- Job: the lowest plate of a small racing quadcopter. It is the underside of the clamp that holds four arms, and the floor of the camera bay.
- Datum: the craft's centre; the nose points to -y.
- Arms: they lie on its top face. Each has two M2 screws from below, at (±12.75, ±12.75) and (±10, ±18.3). Their roots reach in to the centre line between 9.5 and 14.5 mm fore and aft of the centre.
- Two nose posts, 4.5 mm across, stand on it at (±10, -43.5), with M2 screws from below.
- The camera mount stands on it with two feet, 1.6 mm wide and 2.4 mm long, at (±9.4, -34).
- The control board sits above the arms, on the four screws at (±12.75, ±12.75).
- A screw above the plate at (0, 19.5), with a 3.5 mm head, must be reached with a key from below.
- Load: 3 N of thrust at each motor makes each root press down near the centre line with about 10 N.
- The craft lands on this side. Every gram counts.
- 500 a year.

The plate has to support the arm roots right up to the centre line, yet stay light. I rout it from 1.5 mm glass-epoxy sheet, which is stiff, does not conduct and needs no tooling.

The rear edge is hollowed to y = 15. That still carries the roots, which end at 14.5, and leaves the screw at 19.5 open to the key. A 15 x 18 mm window lightens the middle. It ends at y = ±9, just short of the roots, so a 6 mm bridge remains behind it. Two roots press there with 20 N in all: 20 x 25.5 / 4 = 128 N mm, or 57 MPa, which the laminate bears easily.

Two more windows lighten the camera floor and leave strips of 5.9 mm along the sides. All screw holes are 2.2 mm. Window corners are rounded by at least 0.6 mm, for the router bit.

CAD program (CadQuery, mm):

```python
"""Nose plate. The lower bottom plate: floor of the camera bay, and the underside of the arm clamp."""

from math import atan2, asin, cos, hypot, sin
import cadquery as cq

M2_CLEAR = 2.2
PLATE_T = 1.5
STANDOFF_D = 4.5
POST_X = 10
END_POST_Y, ROOT_POST_Y, CENTRE_POST_Y = 43.5, 18.3, 19.5
BOARD_PITCH = 25.5                               # all-in-one board standard, 25.5 x 25.5 M2
EAR_R = 2.5
LOBE_R = 3.1                                     # round each screw hole on the board's pitch
CORNER_R = 0.6                                   # window corners, just over the router bit's radius
WAIST_X, WAIST_R = 11.5, 14                      # lower plates between the arms
NOSE_WINDOW = [(2.5, -32.5), (6, -34.7), (6, -19.6), (2.5, -17.9)]
BELLY_WINDOW_W, BELLY_WINDOW_L, BELLY_WINDOW_R = 15, 18, 3   # under the board
CORNERS = [(1, -1), (-1, -1), (1, 1), (-1, 1)]   # the pilot's front left, front right, rear left, rear right
B = BOARD_PITCH / 2
BOARD_HOLES = [(sx * B, sy * B) for sx, sy in CORNERS]
NOSE_POSTS = [(s * POST_X, -END_POST_Y) for s in (1, -1)]
FRONT_ROOTS = [(s * POST_X, -ROOT_POST_Y) for s in (1, -1)]
REAR_ROOTS = [(s * POST_X, ROOT_POST_Y) for s in (1, -1)]


def contour(rounds):
    """The outline that runs anticlockwise, like a belt, round circles (x, y, r). A negative r is a hollow."""
    runs = []
    for (x0, y0, r0), (x1, y1, r1) in zip(rounds, rounds[1:] + rounds[:1]):
        way = atan2(y1 - y0, x1 - x0) - asin((r1 - r0) / hypot(x1 - x0, y1 - y0))
        ox, oy = sin(way), -cos(way)
        runs.append(((x0 + ox * r0, y0 + oy * r0), (x1 + ox * r1, y1 + oy * r1)))
    outline = cq.Workplane("XY").moveTo(*runs[0][0])
    for (_, end), (following, _) in zip(runs, runs[1:] + runs[:1]):
        outline = outline.lineTo(*end).tangentArcPoint(following, relative=False)
    return outline.close()


def both_sides(rounds):
    """The +x half's circles, followed by their mirror images."""
    return rounds + [(-x, y, r) for x, y, r in reversed(rounds) if x]


def window(corners):
    return contour([(x, y, CORNER_R) for x, y in corners])


WAIST = [(B, -B, LOBE_R), (WAIST_X + WAIST_R, 0, -WAIST_R), (B, B, LOBE_R)]

edge = contour(both_sides([
    (POST_X, -END_POST_Y, EAR_R), (POST_X + EAR_R + EAR_R, -ROOT_POST_Y - 1, -EAR_R), *WAIST, (POST_X, ROOT_POST_Y, EAR_R),
    (0, CENTRE_POST_Y + STANDOFF_D, -2 * STANDOFF_D)]))   # clears the key for the screw at (0, 19.5)
nose_window = window(NOSE_WINDOW).extrude(PLATE_T)
belly_window = (
    cq.Workplane("XY")
    .rect(BELLY_WINDOW_W, BELLY_WINDOW_L)
    .extrude(PLATE_T)
    .edges("|Z")
    .fillet(BELLY_WINDOW_R)
)
plate = (
    edge.extrude(PLATE_T)
    .cut(nose_window)
    .cut(nose_window.mirror("YZ"))
    .cut(belly_window)
    .faces(">Z")
    .workplane(origin=(0, 0, 0))
    .pushPoints(NOSE_POSTS + FRONT_ROOTS + REAR_ROOTS + BOARD_HOLES)
    .hole(M2_CLEAR)
)

result = plate
```
